This cover closes part of a transfer cart's side, between the control recess and the next cover. Along the side, counted from the cart's middle, the recess ends at 80 mm and the next cover starts at 566; a frame band's lower edge is 332 mm above the floor, and the cover should reach down to about 70. Posts behind it have M6 threads at 92.5 mm along, 135 and 318 high, and at 552 along, 95 and 318 high. A charging inlet behind it needs an opening 70 wide, centred at 340, from 247 high up to the band. Knees and pallets push on it with up to 300 N. We build 100 carts a year.

It is a flat sheet of 3 mm S235, 484 mm wide and 260 high, with 2 mm gaps to the band and to the next cover. A laser cuts the outline and all openings in one go, so no tool has to be paid for.

The posts are 460 mm apart. A push of 300 N at mid-span gives 34.5 Nm and bends the full sheet by about 5 mm. The weakest section is at the inlet opening, where 177 mm of height is left: about 127 MPa, little over half the yield. So it needs no fold along the foot.

The opening runs out through the top edge, as the band closes it there. The four screw holes are level slots, 9.6 x 6.6 mm, which take up the posts' welding tolerance and let the fitter even out the seams. The lower corner at the recess is cut off by 32 mm.

CAD program (build123d, mm):

```python
"""Middle panel skirt."""

from build123d import *

T3 = 3.04
T5 = 4.76
R3 = 4
FREE = {3: 3.4, 4: 4.5, 5: 5.5, 6: 6.6, 8: 9, 10: 11, 12: 13.5, 16: 17.5}  # clearance holes, ISO 273 medium
CLINCH_HOLE = {5: 6.4, 6: 8.7}
SEAM = 2
SKIRT_FOOT, SKIRT_TOP = 70, 330
SKIRT_LIP = 25
SKIRT_SLOT = 9.6
SKIRT_SCREW_Z, RECESS_SCREW_Z = (95, 318), (135, 318)
SKIRT_JOINT_X = 565
JOINT_SCREW = 13
RECESS_LEFT = -570
RECESS_RIGHT = 80
RECESS_CUT = 32
WINDOW_FOOT = 247
NARROW_WINDOW = 70
INLET_WINDOW_X = 340
RECESS_SCREW = 12.5
BEACON_Y = 48
BEACON_Z = 287
SENSOR_Y = -47
HOOD_Z = 288
HOOD_SCREW_Y, HOOD_SCREW_UP = 18, 24
SENSOR_H = 15.5
SENSOR_HOLE = 10
SENSOR_Z = HOOD_Z - T5 - SENSOR_H / 2
SMALL_NECK = 22
NECK_PLAY = 0.3
X = Vector(1, 0, 0)
Y = Vector(0, 1, 0)
UP = (Align.CENTER, Align.CENTER, Align.MIN)
SIDES = (1, -1)  # left, right


def outline(points, plane=Plane.XY):
    """A closed sketch through the points."""
    with BuildSketch(plane) as sketch:
        with BuildLine():
            Polyline(*points, close=True)
        make_face()
    return sketch.sketch


def folded(plane, points, thickness, radius):
    """The section of a bent sheet whose middle runs through the points."""
    with BuildSketch(plane) as sketch:
        with BuildLine():
            FilletPolyline(*points, radius=radius + thickness / 2)
        trace(line_width=thickness)
    return sketch.sketch


def rounds(points, diameter, plane=Plane.XY):
    """Circles of one size, for holes and bosses."""
    with BuildSketch(plane) as sketch:
        with Locations(*points):
            Circle(diameter / 2)
    return sketch.sketch


def through(points, diameter, plane=Plane.XY, reach=60):
    """Drills through the piece that is being built."""
    extrude(rounds(points, diameter, plane), amount=reach, both=True, mode=Mode.SUBTRACT)


def column(u, heights=SKIRT_SCREW_Z):
    return [(u, z) for z in heights]


JOINT_IN = SKIRT_JOINT_X - SEAM / 2
RECESS_POST_U = (RECESS_LEFT - RECESS_SCREW, RECESS_RIGHT + RECESS_SCREW)
PANEL_MIDDLE = (RECESS_RIGHT, JOINT_IN, column(RECESS_POST_U[1], RECESS_SCREW_Z) + column(SKIRT_JOINT_X - JOINT_SCREW), [(INLET_WINDOW_X, NARROW_WINDOW)])


def hood_screws(hand):
    return [(hand * SENSOR_Y + s * HOOD_SCREW_Y, HOOD_Z + HOOD_SCREW_UP) for s in SIDES]


def skirt(left, right, screws, windows, lip=SKIRT_LIP, hand=0):
    """Its outer face lies on y = 0, x counts from the middle of its side and z from the floor; hand is 1 or -1 at the ends."""
    with BuildPart() as sheet:
        if lip:
            extrude(folded(Plane.YZ.offset(left), [(T3 / 2, SKIRT_TOP), (T3 / 2, SKIRT_FOOT + T3 / 2), (lip, SKIRT_FOOT + T3 / 2)], T3, R3), amount=right - left, dir=X)
        else:
            extrude(outline([(left + RECESS_CUT, SKIRT_FOOT), (right, SKIRT_FOOT), (right, SKIRT_TOP), (left, SKIRT_TOP), (left, SKIRT_FOOT + RECESS_CUT)], Plane.XZ), amount=T3, dir=Y)
        for u, width in windows:
            with Locations((u, 0, WINDOW_FOOT)):
                Box(width, 4 * T3, SKIRT_TOP, align=UP, mode=Mode.SUBTRACT)
        with BuildSketch(Plane.XZ):
            with Locations(*screws):
                SlotOverall(SKIRT_SLOT, FREE[6])
        extrude(amount=-T3, mode=Mode.SUBTRACT)
        if hand:
            through([(hand * BEACON_Y, BEACON_Z)], SMALL_NECK + NECK_PLAY, Plane.XZ)
            through([(hand * SENSOR_Y, SENSOR_Z)], SENSOR_HOLE, Plane.XZ)
            through(hood_screws(hand), CLINCH_HOLE[5], Plane.XZ)
    return sheet.part


result = skirt(*PANEL_MIDDLE, lip=0)
```
